We need the plate where a quarry's oil and control lines meet those of a fixed rock breaker. It stands upright, welded by its bottom edge to the 25 mm steel base plate.

Datum is the middle of that edge, x across and y up. Four G1/2 unions screw in at (-60, 90), (0, 90), (60, 90) and (0, 145). A 12-pole socket with an M25x1.5 thread goes at (60, 155), and two M10x1 grease ends at (-60, 140) and (-60, 175). Each grease end reaches 8 mm into its hole, and a grease nipple screws 6 mm into the same hole from behind. The fittings' largest hexagon is 32 across flats. Lines leave on both faces and must pass over anchor studs on the base.

Count on a hose being dragged with 2 kN at 145 high. It stands outdoors in dust and rain. We build 40 a year.

The plate has to hold seven threads and survive a dragged hose. I cut it by laser from S235, then drill and tap it in a jig, so that the fittings need no nuts behind.

The thickness is 15 mm. That gives a G1/2 thread about eight turns, and leaves 1 mm between each grease end and the nipple behind it. The drag bends the plate most at the weld: 2,000 N × 145 mm over 180 × 15² / 6 = 6,750 mm³ is 43 MPa, which mild steel takes easily.

A width of 180 leaves 17.5 mm beside the M25 thread. A height of 200 leaves 20 mm above the upper M10 thread. The two top corners are rounded to 20, since people and hoses brush past them. The bottom corners stay square for the weld. It is painted together with the base plate.

The part in build123d (millimetres):

```python
"""Bulkhead."""

import math
from collections import namedtuple
from build123d import *

Thread = namedtuple("Thread", "d pitch")
G12 = Thread(20.96, 1.814)
M10F = Thread(10, 1)
M12F, M14F, M16F, M18F, M20F, M22F, M25F = [Thread(d, 1.5) for d in (12, 14, 16, 18, 20, 22, 25)]
PITCH = {3: 0.5, 4: 0.7, 5: 0.8, 6: 1, 8: 1.25, 10: 1.5, 12: 1.75, 16: 2, 20: 2.5, 24: 3}
BULKHEAD_W = 180
BULKHEAD_H = 200
BULKHEAD_T = 15
BULKHEAD_PORTS, BULKHEAD_SOCKET, BULKHEAD_GREASE = [(-60, 90), (0, 90), (60, 90), (0, 145)], (60, 155), [(-60, 140), (-60, 175)]
Z = Vector(0, 0, 1)


def xy(p):
    return Vector(*tuple(p)[:2])


def course(points, radii, closed=False):
    """Straights and arcs along points, with each corner rounded by its radius."""
    marks, n = [], len(points)
    for k, (p, r) in enumerate(zip(points, radii)):
        if not r:
            marks.append((p,))
            continue
        u, v = (points[k - 1] - p).normalized(), (points[(k + 1) % n] - p).normalized()
        half = math.radians(u.get_angle(v)) / 2
        marks.append((p + u * (r / math.tan(half)), p + (u + v).normalized() * (r / math.sin(half) - r), p + v * (r / math.tan(half))))
    edges = []
    for k, mark in enumerate(marks):
        if len(mark) == 3:
            edges.append(Edge.make_three_point_arc(*mark))
        if (closed or k < n - 1) and (marks[(k + 1) % n][0] - mark[-1]).length > 1e-6:
            edges.append(Edge.make_line(mark[-1], marks[(k + 1) % n][0]))
    return Wire(edges)


def outline(corners):
    """A face through corners (x, y) or (x, y, radius)."""
    corners = [tuple(c) for c in corners]
    if sum(xy(a).cross(xy(b)).Z for a, b in zip(corners, corners[1:] + corners[:1])) < 0:
        corners.reverse()
    return Face(course([xy(c) for c in corners], [c[2] if len(c) > 2 else 0 for c in corners], closed=True))


def turned(profile):
    """A solid of revolution about Z, from its half section (r, z)."""
    with BuildPart() as part:
        revolve(Plane.XZ * outline(profile), Axis.Z)
    return part.part


Drilling = namedtuple("Drilling", "at along d depth thread thread_l", defaults=(None, 0))


def tapped(at, along, d, length, depth=None):
    thread = d if isinstance(d, Thread) else Thread(d, PITCH[d])
    return Drilling(at, along, round((thread.d - thread.pitch) * 10) / 10, depth or length + 2 * thread.pitch, thread, length)


def tapped_through(at, along, d, t):
    return tapped(at, along, d, t + 2.2 * tapped(at, along, d, t).thread.pitch)


def drilled(holes):
    """The room that drills and taps take."""
    rooms = []
    for h in holes:
        mouth = [(h.thread.d / 2, 0), (h.thread.d / 2, h.thread_l), (h.d / 2, h.thread_l)] if h.thread else [(h.d / 2, 0)]
        room = turned([(0, -2), (mouth[0][0], -2), *mouth[1:], (h.d / 2, h.depth), (0, h.depth + 0.3 * h.d)])
        rooms.append(Plane(h.at, z_dir=h.along) * room)
    return rooms


BULKHEAD_HOLES = [tapped_through((x, y, BULKHEAD_T), -Z, thread, BULKHEAD_T)
                  for thread, spots in ((G12, BULKHEAD_PORTS), (M25F, [BULKHEAD_SOCKET]), (M10F, BULKHEAD_GREASE)) for x, y in spots]

w = BULKHEAD_W / 2
with BuildPart() as bulkhead:
    extrude(outline([(-w, 0), (w, 0), (w, BULKHEAD_H, 20), (-w, BULKHEAD_H, 20)]), BULKHEAD_T)
    add(drilled(BULKHEAD_HOLES), mode=Mode.SUBTRACT)

result = bulkhead.part
```
